A light return spring keeps the brake cam of a rope descender resting on the rope; the rope's load does the real clamping. Plan positions are from the cam's axle with the cam shut, heights from the body's floor.

- The cam opens 55° anticlockwise, and the spring must always push it shut, with 20 N mm or more.
- Room: round a 20 mm boss, inside a 25 mm recess in the cam, up to height 3.2 mm. The recess has a bay that starts along its tangent at 130° and reaches 17 mm from the axle at 85°.
- Fixing in the body: a 2 mm hole through the floor at (0.6, 15.6), countersunk to 4 mm.
- Fixing in the cam: a 2 mm hole at (6.3, 10.5), up to height 7.
- The cam is lowered onto the body with the spring already in it and wound.
- Water and grit get in. 4,000 are needed a year.

With only 3.2 mm of height and a ring between 20 and 25 mm, a flat torsion coil is what fits. It is of 0.8 mm stainless 301 spring wire and, once fitted, has a 23.2 mm mean diameter and 1.75 turns at 1 mm pitch.

It is fitted 60° wound up. At roughly 0.5 N mm per degree that gives 30 N mm with the cam shut and 58 N mm at 55° open, where the wire sees 32 × 58 / (π × 0.8³) ≈ 1,150 MPa. Opening tightens the coil to about 20.5 mm inside, still clear of the boss.

Each end is a straight leg with an upright tang. The upper tang goes into the cam. The lower leg is 10.5 mm long, so that it can lean on the side of the bay while the spring is wound in the loose cam. Its tang then stands over the countersunk hole and drops in as the cam comes down.

CAD program (FreeCAD, mm):

```python
"""Cam spring, drawn as fitted: 60° wound up, with the cam shut.

The z axis is the cam's axle; the body's floor is at z = 21.
"""

import math

import FreeCAD as App
import Part
from FreeCAD import Vector

CAM_SPRING = dict(wire=0.8, r=11.6, turns=1.75, pitch=1, legs=(10.5, 4), tangs=(4.5, 4), z=21.9, start=130)


def rounded_corner(start, knee, tip, radius):
    """The edges from start to tip by way of knee, with the knee rounded."""
    a = (start - knee).normalize()
    b = (tip - knee).normalize()
    half = a.getAngle(b) / 2
    setback = radius / math.tan(half)
    middle = (a + b).normalize() * (radius / math.sin(half) - radius)
    arc_start = knee + a * setback
    arc_end = knee + b * setback
    return [
        Part.makeLine(start, arc_start),
        Part.Arc(arc_start, knee + middle, arc_end).toShape(),
        Part.makeLine(arc_end, tip),
    ]


def spring_path(wire, r, turns, pitch, legs, tangs, z, start):
    """A coil with a straight leg at each end, and upright tangs."""
    helix = Part.makeHelix(pitch, pitch * turns, r)
    helix.translate(Vector(0, 0, z))
    coil = helix.Edges[0]
    ends = []
    for end, way, leg, tang in zip(coil.ParameterRange, (-1, 1), legs, tangs):
        root = coil.valueAt(end)
        knee = root + coil.tangentAt(end) * (way * leg)
        tip = knee + Vector(0, 0, way * tang)
        points = [root, knee, tip][::way]
        ends.append(rounded_corner(*points, 1.5 * wire))
    path = Part.Wire(ends[0] + [coil] + ends[1])
    path.rotate(Vector(0, 0, 0), Vector(0, 0, 1), start)
    return path


spring = CAM_SPRING

path = spring_path(**spring)
first = path.Edges[0]
origin = first.valueAt(first.FirstParameter)
normal = first.tangentAt(first.FirstParameter)
profile = Part.Wire(Part.Circle(origin, normal, spring["wire"] / 2).toShape())
result = path.makePipeShell([profile], True, False)

Part.show(result)
```
